Three of these wheels share the load in the fast stage of a servo gearbox, rolling between a 24-tooth sun and a 96-tooth ring, both of module 0.7 and 20° pressure angle. Each turns on a hardened 10 mm pin, 21 mm from the gearbox axis, on needles 1.5 mm thick in a cage 10 mm long. Hardened washers beside it stand 10.1 mm apart. It spins at 1,333 rpm on its pin in grease. A brake stop puts 9 Nm on the sun. Backlash at the gearbox output should stay under 15 arcmin, of which this stage may use 3; the output turns 25 times slower than the sun. At 9,000 wheels a year, cost counts.

The wheel needs (96 − 24) / 2 = 36 teeth. In a brake stop each mesh carries 9 / (3 × 0.0084) = 357 N. Over 10 mm of width the tooth root sees about 357 / (10 × 0.7) × 2.5 = 130 MPa, bending both ways, because sun and ring push on opposite flanks.

The needles run straight on the bore, so the wheel must be hard there as well as on its flanks. That calls for 16MnCr5, hobbed and case-hardened. The bore is ground to 13.01 mm afterwards, which leaves 5.2 mm of steel under the teeth.

Grinding or honing the flanks would cost more than the backlash limit asks. The teeth are hobbed 0.025 mm thin and only vibratory finished. With equally thin mates, two meshes give 0.1 mm at the sun's 8.4 mm radius, or 1.6 arcmin at the output. The 10 mm width leaves 0.1 mm between the washers.

The part in CadQuery (millimetres):

```python
"""Input planet."""

import math
import cadquery as cq

EDGE = 0.3
MODULE, PRESSURE_ANGLE, BACKLASH = 0.7, 20, 0.025  # every tooth is this much thin at its pitch circle
PLANET_TEETH = 36
PLANET_D = MODULE * (PLANET_TEETH + 2)
FACE_1 = 10
BORE_1 = 13.01


def polar(radius, angle):
    return radius * math.cos(math.radians(angle)), radius * math.sin(math.radians(angle))


def flank(teeth, thick, r0, r1, count=3):
    """Points (radius, angle from the tooth's middle) up an involute flank; thick is added to the tooth at its pitch circle."""
    pressure, pitch_r = math.radians(PRESSURE_ANGLE), MODULE * teeth / 2
    base = pitch_r * math.cos(pressure)
    involute = lambda a: math.tan(a) - a
    half = (math.pi * MODULE / 2 + thick) / (2 * pitch_r) + involute(pressure)
    radii = [max(r0, base) + (r1 - max(r0, base)) * k / (count - 1) for k in range(count)]
    return [(r, math.degrees(half - involute(math.acos(min(base / r, 1))))) for r in radii]


def toothed(teeth, thick, root_d, tip_d, foot=0.3 * MODULE):
    """A spur wheel's outline with a tooth on +X; the roots are rounded from the foot of each flank."""
    side, step = flank(teeth, thick, root_d / 2 + foot, tip_d / 2), 360 / teeth
    wheel = cq.Workplane("XY").moveTo(*polar(side[0][0], -side[0][1]))
    for k in range(teeth):
        rising, falling = [polar(r, k * step - a) for r, a in side], [polar(r, k * step + a) for r, a in reversed(side)]
        wheel = (
            wheel.threePointArc(rising[1], rising[2])
            .threePointArc(polar(tip_d / 2, k * step), falling[0])
            .threePointArc(falling[1], falling[2])
            .threePointArc(polar(root_d / 2, (k + 0.5) * step), polar(side[0][0], (k + 1) * step - side[0][1]))
        )
    return wheel.close()


def spur(teeth, thick=-BACKLASH):
    """Hobbed teeth, drawn a little past their tips: the turned blank gives the outside diameter."""
    return toothed(teeth, thick, MODULE * (teeth - 2.5), MODULE * (teeth + 2.2))


bore = BORE_1
width = FACE_1

blank = (
    cq.Workplane("XY")
    .circle(PLANET_D / 2)
    .circle(bore / 2)
    .extrude(width)
    .edges("%CIRCLE")
    .chamfer(EDGE)
)
planet = spur(PLANET_TEETH).extrude(width).intersect(blank)

result = planet
```
